All drives, relays and terminals of a 24 V vehicle, about 4.5 kg, are wired on the bench on this part and then lowered in as one unit. Datum: vehicle centre, x forward.
- Rests on two side tubes at y ±283, with M5 threads at x −100, 60 and 215.
- A mast table ends at x −142; the body's sides are at y ±298.
- A battery (x 59 to 225, y ±125) with a strap to y ±148 must lift straight up past it.
- Five drives and a controller: M4 at x −118 and 2, y −8, 50, 95, 140, 185 and 230.
- Three rails: M4 pairs 150 apart, centred on (146, ±212) and (−40, −212).
- Circuit board: M3 on 110 x 90, centre (−55, −100), 8 mm up.
- Motor cables drop through between drives and battery.
- Cases need a conducting seat. 100 a year.

Since the drives' cases want a conducting seat, I use galvanised sheet and leave it unpainted. It is 2 mm thick, laser cut and bent once.

The plate spans x −130 to 236 and is 590 mm wide, so it rests on both side tubes. A notch from x 52 forward, y ±154, is open at the front edge. It clears the battery by 7 mm and the strap by 6, and leaves two arms, each held by two screws.

Behind the notch the sheet hangs free between the tubes, under the drives. The rear edge is folded up to 20 mm to stiffen that span.

Clinch nuts take the M4 screws, because 2 mm holds too little thread and nobody can reach a loose nut underneath. The board stands on four pressed-in standoffs. Two slots, 24 mm wide at x 28, let the cables down right beside the drives' plugs. Bare cut edges would chafe the motor cables as the vehicle shakes, so both slots are lined with push-on nylon edging for 2 mm sheet before the plate is wired. I take the notched kind, which follows the slots' 10 mm corners; a plate needs 0.53 m of it. With walls 2 mm thick, it leaves the cables 20 mm of width.

The model, in CadQuery:

```python
"""Electrical plate."""

import cadquery as cq

WIDTH = 600
HALF = WIDTH / 2
SKIRT_T = 2
TUBE = 30
FRAME_Y = HALF - SKIRT_T - TUBE / 2
STRAP_Y = 138
PLATE_X, BOARD_T, WAY_X = (-130, 236), 2, 28
PLATE_SCREWS = [(x, s * FRAME_Y) for x in (-100, 60, 215) for s in (1, -1)]
DRIVE_X, DRIVE_Y, DRIVE_PITCH = -58, (50, 95, 140, 185, 230), 120
CONTROLLER = (DRIVE_X, -8)
UNIT_SCREWS = [(DRIVE_X + i * DRIVE_PITCH / 2, y) for y in (CONTROLLER[1], *DRIVE_Y) for i in (1, -1)]
IO_BOARD = (-55, -100)
IO_PITCH = (110, 90)
IO_SCREWS = [(IO_BOARD[0] + i * IO_PITCH[0] / 2, IO_BOARD[1] + k * IO_PITCH[1] / 2) for i in (1, -1) for k in (1, -1)]
DIN_X = 146
DIN_Y = 212
DIN_PITCH = 150
DIN_RAILS = [(DIN_X, DIN_Y), (DIN_X, -DIN_Y), (-40, -DIN_Y)]  # power, logic, safety
DIN_SCREWS = [(x + i * DIN_PITCH / 2, y) for x, y in DIN_RAILS for i in (1, -1)]
CLINCH = {4: 5.4, 5: 6.4}  # holes for self-clinching nuts
CLEAR = {3: 3.4, 4: 4.5, 5: 5.5, 6: 6.6, 8: 9, 10: 11}


def window(x, y, radius):
    """A rectangle between limits, with round corners, as deep as the board."""
    return (
        cq.Workplane("XY", origin=((x[0] + x[1]) / 2, (y[0] + y[1]) / 2, 0))
        .rect(x[1] - x[0], y[1] - y[0])
        .extrude(BOARD_T)
        .edges("|Z")
        .fillet(radius)
    )


def make_electrical_plate():
    t, (rear, front), edge = BOARD_T, PLATE_X, FRAME_Y + 12
    plate = (
        cq.Workplane("XZ")
        .moveTo(rear, 20)
        .lineTo(rear, 2 * t)
        .tangentArcPoint((rear + 2 * t, 0), relative=False)
        .lineTo(front, 0)
        .lineTo(front, t)
        .lineTo(rear + 2 * t, t)
        .tangentArcPoint((rear + t, 2 * t), relative=False)
        .lineTo(rear + t, 20)
        .close()
        .extrude(edge, both=True)
    )
    plate = plate.cut(window((52, 2 * front), (-STRAP_Y - 16, STRAP_Y + 16), 10))  # the battery lifts out here
    for y in ((30, 160), (-155, -50)):  # cable ways, lined with push-on edging before wiring
        plate = plate.cut(window((WAY_X - 12, WAY_X + 12), y, 10))
    return (
        plate.copyWorkplane(cq.Workplane("XY", origin=(0, 0, t)))
        .pushPoints(PLATE_SCREWS)
        .hole(CLEAR[5])
        .pushPoints(UNIT_SCREWS + DIN_SCREWS)
        .hole(CLINCH[4])
        .pushPoints(IO_SCREWS)
        .hole(4.2)
    )


result = make_electrical_plate()
```
